To lay or change air hoses on a robot arm, a fitter opens the clamp round their chain. This is the clamp's removable half; 8,000 are needed a year. Datum: the chain's centre line and one end face of the clamp.

- The chain is 34.5 mm across, with a waist of 30.9 mm at 6 mm from the end face. The hoses may pull it lengthwise with 20 N, and it must not shift.
- The fixed half meets this one in the plane through the centre line. Its lugs are 4 mm thick.
- Two M3 by 12 screws with nuts 2.4 mm high join the halves, 24.6 mm to each side and 4 mm from the end face.
- The clamp is 12 mm long.
- It works beside people, so nothing sharp.

Friction on a jointed chain is unreliable, so the cap holds it by shape. Its bore is 35 mm, 0.25 mm clear of the links all round. A rib in the middle narrows to 31.2 mm and stands in the waist, and the wider link beside it overlaps the rib by 1.65 mm.

The half ring is 4 mm thick. Its two lugs are also 4 mm, so an M3 by 12 screw passes both lugs and fills the nut, with 1.6 mm to spare.

At 8,000 a year it is moulded in glass-filled polyamide. The mould opens along the chain's axis. The rib would lock a core drawn from one end, so the bore widens slightly from the rib both ways and the two mould halves meet there. The screw holes lie across that movement. Drilling them costs less than two slides in the mould.

Square outer edges on the ring and lugs would be sharp beside people. They are rounded to 0.5 mm, which still leaves the screw heads their full seat. The rounding at the datum face lies in that end's mould half, so it draws freely. Only the edges at the joint, the bore and the screw holes stay square, where the fixed half, the chain and the screw heads cover them. That half's designer is asked to round its outer edges to 0.5 mm too, or its corners would stand bare beside these.

The model, in build123d:

```python
"""Mid holder cap."""

from math import hypot, radians, tan
from types import SimpleNamespace
from build123d import *

CLEAR = {3: 3.4, 4: 4.5, 5: 5.5, 6: 6.6, 8: 8.5}
DRAFT = 1
EDGE_R = 0.5  # of the outer edges, as the cap works beside people
EYE = SimpleNamespace(d=35, root=31.2, rib=1.6, end_rib=2)  # the rib in each holder's eye grips a link by its waist
HOLDER = SimpleNamespace(stand=42, wall=3, plate=4, ring_l=12, end_l=18, length=25, half=17, stem=13, taper=0.6, round=1.2)
EAR = SimpleNamespace(y=24.6, reach=28, h=8, t=4)  # two screws and nuts shut each cap round the chain
COMB = SimpleNamespace(r=18.4, aside=7.5, length=13, neck=4, head=(8, 3))
DOWN = (Align.CENTER, Align.CENTER, Align.MAX)
CUT = Mode.SUBTRACT
ALONG_X = Rot(0, 90, 0)


def lean(depth, angle=DRAFT):
    return depth * tan(radians(angle))


def broken(corners):
    """The points of an outline (r, z); a third number chamfers that corner."""
    points = []
    for k, (r, z, *size) in enumerate(corners):
        for other in (corners[k - 1], corners[(k + 1) % len(corners)]) if size else ():
            share = size[0] / hypot(other[0] - r, other[1] - z)
            points.append((r + (other[0] - r) * share, z + (other[1] - z) * share))
        points += [] if size else [(r, z)]
    return points


def section(corners):
    """The half section of a round piece."""
    with BuildSketch(Plane.XZ) as half:
        with BuildLine():
            Polyline(broken(corners), close=True)
        make_face()
    return half.sketch


def turned(corners):
    with BuildPart() as piece:
        revolve(section(corners), Axis.Z)
    return piece.part


def drill(places, d, depth):
    with Locations(*places):
        Cylinder(d / 2, depth, align=DOWN, mode=CUT)


EYE_R = EYE.d / 2


def eye_length(end):
    return HOLDER.end_l if end else HOLDER.ring_l


def rib_height(end):
    return HOLDER.end_l - EYE.end_rib if end else HOLDER.ring_l / 2


def ear_screws(x):
    return [Pos(x, side * EAR.y, EAR.h / 2) * ALONG_X for side in (-1, 1)]


def comb_core():
    return turned([(0, 0), (COMB.r, 0), (COMB.r + lean(COMB.length), -COMB.length), (0, -COMB.length)])


def half_comb():
    """Four T-headed prongs for cable ties."""
    with BuildPart() as comb:
        for turn, sides in ((0, (-1, 1)), (90, (-1,)), (-90, (1,))):
            with BuildSketch(Plane.YZ.rotated((0, 0, turn))):
                with Locations(*[(side * COMB.aside, -COMB.length) for side in sides]):
                    Rectangle(COMB.neck, COMB.length, align=(Align.CENTER, Align.MIN))
                    Rectangle(*COMB.head, align=(Align.CENTER, Align.MIN))
            extrude(amount=2 * COMB.r)
        Cylinder(COMB.r + HOLDER.wall, COMB.length, align=DOWN, mode=Mode.INTERSECT)
        add(comb_core(), mode=CUT)
    return comb.part


def half_eye(end):
    """The half toward +x of a clamp round the chain."""
    length, z, outer = eye_length(end), rib_height(end), EYE_R + HOLDER.wall + 1
    with BuildPart() as half:
        revolve(section([(EYE_R + lean(z, HOLDER.taper), 0), (outer + 0.2, 0), (outer, length), (EYE_R + 0.1, length), (EYE_R, z + EYE.rib / 2),
                         (EYE.root / 2, z + 0.5), (EYE.root / 2, z - 0.5), (EYE_R, z - EYE.rib / 2)]), Axis.Z)
        with BuildSketch():
            with Locations(*[(0, side * (EYE_R + 1 + EAR.reach) / 2) for side in (-1, 1)]):
                Rectangle(EAR.t, EAR.reach - EYE_R - 1, align=(Align.MIN, Align.CENTER))
        extrude(amount=EAR.h, taper=HOLDER.taper)
        with BuildSketch():
            Rectangle(EAR.reach, 3 * EAR.reach, align=(Align.MIN, Align.CENTER))
        extrude(amount=length, taper=HOLDER.taper, mode=Mode.INTERSECT)
        if end:
            add(half_comb())
    return half.part


def bare(edge):
    """Whether an edge lies outside the closed clamp, and not at its joint or a lug's root."""
    at, middle = edge.center(), HOLDER.ring_l / 2
    on_end = hypot(at.X, at.Y) > EYE_R + 1 and abs(at.Z - middle) > middle - 1
    return at.X > 1 and (on_end or abs(at.Y) > EAR.y - 1)


end = False

with BuildPart() as lid:
    add(half_eye(end))
    fillet(lid.edges().filter_by(lambda e: bare(e)), EDGE_R)
    drill(ear_screws(EAR.t + 1), CLEAR[3], EAR.t + 1)

result = lid.part
```
